A 2 m boat hull is bonded from a deck and a bottom shell, each 2.5 mm thick, which meet edge to edge on a level seam. This part backs the seam from inside, from 235 to 1,860 mm ahead of the stern tip, and also spaces five 4 mm frames centred 247, 360, 853, 1,332 and 1,642 mm from that tip. The hull's outer half breadth at the seam is 154 mm at 300, 175 at 850, 147 at 1,390 and 70 at 1,800, and both shells lean in by 3° away from the seam. The bottom shell also rounds in toward the bilge: 8 mm below the seam, this brings it in by a further 0.2 mm amidships and 0.8 mm at the rail's aft end. The bond must carry the boat's 47 kg when it is lifted by its deck, and the bilge is damp with salt water. We need 24 a year, for both sides of 12 boats.

The rail must follow a long curve, lap both shells and hold the frames while the glue sets. It is routed from ABS plate, which bonds well to the shells, and lies flat on the machine.

It is 16 mm high, so it laps each shell by 8 mm, and about 6 mm wide. Lifting the boat puts 47 × 9.81 = 460 N on two laps of 8 × 1,625 mm, or 0.02 MPa.

The outer edge is cut square, not bevelled to the shells' 3°. It meets the bottom shell at its lower edge, and glue fills the gap at the seam, which is about 0.6 mm amidships and 1.2 mm at the aft end. A square edge also lets one part serve both sides when turned over.

Five grooves, 4.3 mm wide and 2 mm deep, cross one face. They give each 4 mm frame 0.3 mm of play and set its station without a jig.

CAD program (build123d, mm):

```python
"""Joint rail. Backs the shells' seam from inside, and spaces the frames by its grooves; turned over, it fits the other side."""

import math
from bisect import bisect
from build123d import *

LENGTH = 2000
WALL = 2.5
TUMBLE = 3
PLAN = [(0, 0), (10, 38), (50, 84), (150, 128), (300, 154), (600, 172), (850, 175), (1100, 170), (1390, 147), (1600, 115), (1800, 70), (1930, 35), (1985, 17), (LENGTH, 0)]
KEEL = [(0, 0), (10, 8), (50, 23), (150, 45), (300, 65), (520, 84), (750, 101), (980, 110), (1340, 110), (1500, 104), (1700, 92), (1850, 79), (1940, 66), (1980, 49), (LENGTH, 0)]
FULLNESS = [(0, 2.1), (300, 2.3), (1300, 2.3), (1800, 2.0), (LENGTH, 2.0)]
BOND = 0.2  # glue line
WEB = 4
STERN_FRAME_X, MAIN_FRAME_X, MAST_FRAME_X, BOW_FRAME_X = 247, 853, 1332, 1642
STERN_RIB_X = 360
TAB_PLAY = 0.3
RAIL_GROOVE = 2
RAIL_X, RAIL_HALF, RAIL_WIDE = (235, 1860), 8, 6


def sin(degrees):
    return math.sin(math.radians(degrees))


def cos(degrees):
    return math.cos(math.radians(degrees))


def tan(degrees):
    return math.tan(math.radians(degrees))


def faired(table, x):
    """A batten through a table of offsets that never overshoots them, and rounds both ends."""
    angle = lambda v: math.acos(1 - 2 * min(max(v / table[-1][0], 0), 1))
    us, ys = [angle(row[0]) for row in table], [row[1] for row in table]
    steps = [b - a for a, b in zip(us, us[1:])]
    rates = [(b - a) / h for a, b, h in zip(ys, ys[1:], steps)]
    inner = [3 * (g + h) / ((2 * h + g) / p + (h + 2 * g) / q) if p * q > 0 else 0 for p, q, g, h in zip(rates, rates[1:], steps, steps[1:])]
    slopes = [rates[0], *inner, rates[-1]]
    k = min(bisect(us, angle(x)), len(steps)) - 1
    t, h = (angle(x) - us[k]) / steps[k], steps[k]
    return (1 + 2 * t) * (1 - t) ** 2 * ys[k] + t * (1 - t) ** 2 * h * slopes[k] + t * t * (3 - 2 * t) * ys[k + 1] + t * t * (t - 1) * h * slopes[k + 1]


def offset_at(table, x, inset=0):
    """The table's line at x, moved inward square to itself."""
    return min(faired(table, x + inset * sin(a)) - inset * cos(a) for a in (range(-90, 91, 2) if inset else [0]))


def inner_half(x, z):
    """Half the room across the hull at station x and height z, less the glue line."""
    half = offset_at(PLAN, x, WALL + BOND) - abs(z) * tan(TUMBLE)
    if z >= 0:
        return half
    full = faired(FULLNESS, x)
    return half * (1 - (-z / offset_at(KEEL, x, WALL + BOND)) ** full) ** (1 / full)


RAIL_FRAMES = (STERN_FRAME_X, STERN_RIB_X, MAIN_FRAME_X, MAST_FRAME_X, BOW_FRAME_X)

xs = [RAIL_X[0] + (RAIL_X[1] - RAIL_X[0]) * k / 30 for k in range(31)]
outer, inner = [[(x, inner_half(x, -RAIL_HALF) + out) for x in xs] for out in (0.9 * BOND, -RAIL_WIDE)]
with BuildPart() as rail:
    with BuildSketch():
        with BuildLine():
            Spline(*outer)
            Line(outer[-1], inner[-1])
            Spline(*inner[::-1])
            Line(inner[0], outer[0])
        make_face()
    extrude(amount=RAIL_HALF, both=True)
    with Locations(*[(x, 0, RAIL_HALF) for x in RAIL_FRAMES]):
        Box(WEB + TAB_PLAY, 400, 2 * RAIL_GROOVE, mode=Mode.SUBTRACT)

result = rail.part
```
